Each battery of a crop-spraying drone needs a light cover that stays on it, in the machine and at the charger.

Datum: the middle of the battery's top; x along its length.

- Battery: 194 x 146 x 84 mm, 3.25 kg. It warms in use and needs air.
- Its two leads, 8.5 mm thick, come out of the top at x = 67.
- Covered, it slides along y between two guide walls 201.4 mm apart.
- A strap 25 mm wide is drawn tight round it at x = -19. The strap's buckle, 33 mm wide, lies on top.
- The battery is lifted out by a loop of 20 mm webbing on the cover.
- Spray drips from above, and crews wipe it down daily.

400 are needed a year.

The cover shields the battery from drips and from the strap, and must weigh little. I fold it from 0.61 mm 5052-H32: a top with four sides, laser-cut and bent at a 1 mm radius, with 1.5 mm relief at the corners.

The sides stand 2.5 mm off the battery, so the hood is 200.2 mm long and has 0.6 mm of play to each guide wall. They are 82 mm deep. With 4 mm for adhesive pads on top, they end 6 mm above the battery's underside, clear of whatever it slides on.

Two windows in each long side, 66 mm high, let the heat out. Between them stands a 26 mm strip at x = -19, so the strap bears on metal over its full width. The handle's slots are centred at x = 14, which keeps the webbing just clear of the buckle. A rounded slot of 20 x 32 mm lets out the leads, with room for a grommet.

The part in FreeCAD (millimetres):

```python
"""Pack hood. Shields a pack from spray and from its strap; the windows let it cool. Its two top pads, adhesive on both sides, bond it to the pack over 78 cm2.
Its origin is the middle of the top's underside, 4 mm above the battery's top."""

import math

import FreeCAD as App
import Part
from FreeCAD import Vector

PACK = (194, 146, 84)
PACK_LEAD_X = 67
HOOD_T, HOOD_BEND, HOOD_GAP, HOOD_DROP = 0.61, 1, 2.5, 82
HANDLE_X = 14
HANDLE_HALF = 55
HANDLE_WIDTH = 20
HANDLE_SLOT = 3
HOOD_WINDOWS, HOOD_WINDOW_HEIGHT, HOOD_WINDOW_DROP = [(-61, 58), (33, 78)], 66, 43
HOOD_SLOT, HOOD_SLOT_R = (20, 32), 8


def rounded_plate(length, width, radius, thickness):
    """A plate with rounded corners, centred on the origin in x and y, its underside at z = 0."""
    plate = Part.makeBox(length, width, thickness, Vector(-length / 2, -width / 2, 0))
    corners = [e for e in plate.Edges if e.BoundBox.ZLength > thickness / 2]
    return plate.makeFillet(radius, corners)


def slot_plate(length, width, thickness):
    """A plate with round ends, that long overall along x, centred on the origin in x and y."""
    r = width / 2
    x = length / 2 - r
    edges = [
        Part.LineSegment(Vector(-x, -r, 0), Vector(x, -r, 0)).toShape(),
        Part.Arc(Vector(x, -r, 0), Vector(x + r, 0, 0), Vector(x, r, 0)).toShape(),
        Part.LineSegment(Vector(x, r, 0), Vector(-x, r, 0)).toShape(),
        Part.Arc(Vector(-x, r, 0), Vector(-x - r, 0, 0), Vector(-x, -r, 0)).toShape(),
    ]
    return Part.Face(Part.Wire(edges)).extrude(Vector(0, 0, thickness))


def channel_lips(length, width, drop, thickness, radius, turn=0):
    """Two lips along x, folded down from a plate of that width whose underside is at z = 0."""
    y = width / 2
    outer = radius + thickness
    middle, outer_middle = radius * math.sqrt(0.5), outer * math.sqrt(0.5)

    def point(py, pz):
        return Vector(-length / 2, py, pz)

    edges = [
        Part.LineSegment(point(y - 1, 0), point(y, 0)).toShape(),
        Part.Arc(point(y, 0), point(y + middle, middle - radius), point(y + radius, -radius)).toShape(),
        Part.LineSegment(point(y + radius, -radius), point(y + radius, -drop)).toShape(),
        Part.LineSegment(point(y + radius, -drop), point(y + outer, -drop)).toShape(),
        Part.LineSegment(point(y + outer, -drop), point(y + outer, -radius)).toShape(),
        Part.Arc(point(y + outer, -radius), point(y + outer_middle, outer_middle - radius), point(y, thickness)).toShape(),
        Part.LineSegment(point(y, thickness), point(y - 1, thickness)).toShape(),
        Part.LineSegment(point(y - 1, thickness), point(y - 1, 0)).toShape(),
    ]
    lip = Part.Face(Part.Wire(edges)).extrude(Vector(length, 0, 0))
    return [lip.rotated(Vector(0, 0, 0), Vector(0, 0, 1), angle) for angle in (turn, turn + 180)]


HOOD_FLAT = tuple(size + 2 * (HOOD_GAP - HOOD_BEND) for size in PACK[:2])
HOOD_RELIEF = 1.5

hood = rounded_plate(*HOOD_FLAT, 1, HOOD_T)
hood = hood.cut(rounded_plate(*HOOD_SLOT, HOOD_SLOT_R, HOOD_T).translated(Vector(PACK_LEAD_X, 0, 0)))
for y in (HANDLE_HALF, -HANDLE_HALF):
    slot = slot_plate(HANDLE_WIDTH + 2 * HANDLE_SLOT, HANDLE_SLOT, HOOD_T)
    hood = hood.cut(slot.translated(Vector(HANDLE_X, y, 0)))

lips = []
for turn, (length, width) in ((0, HOOD_FLAT), (90, HOOD_FLAT[::-1])):
    lips += channel_lips(length - 2 * HOOD_RELIEF, width, HOOD_DROP, HOOD_T, HOOD_BEND, turn)
hood = hood.multiFuse(lips).removeSplitter()

for x, length in HOOD_WINDOWS:
    window = rounded_plate(length, HOOD_WINDOW_HEIGHT, 3, 2 * PACK[1])
    place = App.Placement(Vector(x, PACK[1], -HOOD_WINDOW_DROP), App.Rotation(Vector(1, 0, 0), 90))
    hood = hood.cut(window.transformed(place.toMatrix()))

result = hood
Part.show(result)
```
